Please design the piece that carries the replaceable cutting blade at the bottom of a grab shell. Measure heights from the blade's row of screws.

The blade is 400 mm long, 100 mm high and 15.9 mm thick, and reaches 50 mm above and below the row. It has five M12 countersunk screws at 82 mm pitch, with their nuts on the blade's outer side. The shell's side plates have their inner faces 207.3 mm either side of centre. The skin between them is 7.9 mm thick and ends 60 mm above the row; its inner face is in line with the blade's back.

Rubble slides along the inside, so nothing may stand out there. At worst a stone pushes with 35 kN square to the blade at its lower edge, and drivers drag the blade lengthwise with 10 kN. Need: 400 a year.

A flat strip is enough: 414.6 mm long to fill the space between the sides, 109 mm high and 12.7 mm thick. It is laser cut, bevelled along both long edges, then drilled and countersunk.

It laps 25 mm behind the skin for its weld, and its ends are welded to the side plates. Its lower edge stops 24 mm below the screws, so the blade stands 26 mm beyond it and wears first.

With the blade's back in line with the skin, the strip has to lie inside both. Square edges would stand out there as 12.7 mm steps that catch rubble, the lower one on the way in and the upper one on the way out, so both are bevelled on the inner side. The strip still rises 12.7 mm there, but rubble meets slopes in place of steps. The upper edge gets 6 mm at 45°; a 7 mm fillet weld then carries the slope on down to the skin. The lower edge has no weld to help it, so its bevel goes 9 mm up the inner face and 11.7 mm deep. That leaves a 1 mm edge against the blade, and 24 − 13.45 − 9 = 1.55 mm of flat face below the countersinks.

The load acts 110 mm below the skin's edge. Taken as a plain cantilever, the strip sees 35,000 × 110 / 11,150 = 345 N/mm². Structural steel S355 would have almost nothing in hand, and rubble would scour it. Wear steel of 450 HB answers both.

The five 13 mm holes have 90° countersinks of 26.9 mm, which sink the heads flush in the inner face. The countersinks go 7 mm deep, so 5.7 mm of straight hole is left under each head.

CAD program (CadQuery, mm):

```python
"""Lip. It laps the skin and carries the blade on z = 0; the screw heads lie flush in its inner face, and both long edges are bevelled there. The bolt row lies on x."""

import cadquery as cq

T13 = 12.7
HINGE_Z = 350
SHELL_Y = 220  # outer faces
BACK_AT = (76, -150)
SKIN_FOOT = 90
LIP_Z, LIP_LAP = -324, 25  # its lower edge, counted from the shell's hinge 300 mm above the screws, and its lap inside the skin
UPPER_BEVEL = 6  # at 45 degrees; a 7 mm fillet weld carries the slope on to the skin
LOWER_BEVEL, LOWER_EDGE = 9, 1  # up the inner face, and the edge left against the blade
BLADE_HEIGHT = 100
BLADE_BOLTS, BLADE_BOLT_PITCH, BLADE_HOLE_D, COUNTERSINK_D = 5, 82, 13, 26.9  # M12 to ISO 10642
SHELL_INNER = SHELL_Y - T13
LIP_HEIGHT = BACK_AT[1] - SKIN_FOOT + LIP_LAP - LIP_Z
BLADE_BOLT_Z = BLADE_HEIGHT / 2 - HINGE_Z
LIP_FOOT = LIP_Z - BLADE_BOLT_Z
LIP_TOP = LIP_FOOT + LIP_HEIGHT
LIP_SECTION = [(LIP_FOOT, 0), (LIP_TOP, 0), (LIP_TOP, T13 - UPPER_BEVEL), (LIP_TOP - UPPER_BEVEL, T13), (LIP_FOOT + LOWER_BEVEL, T13), (LIP_FOOT, LOWER_EDGE)]
BLADE_BOLT_PLACES = [((k - (BLADE_BOLTS - 1) / 2) * BLADE_BOLT_PITCH, 0) for k in range(BLADE_BOLTS)]

result = (
    cq.Workplane("YZ")
    .polyline(LIP_SECTION)
    .close()
    .extrude(SHELL_INNER, both=True)
    .faces(">Z")
    .workplane(origin=(0, 0, T13))
    .pushPoints(BLADE_BOLT_PLACES)
    .cskHole(BLADE_HOLE_D, COUNTERSINK_D, 90)
)
```
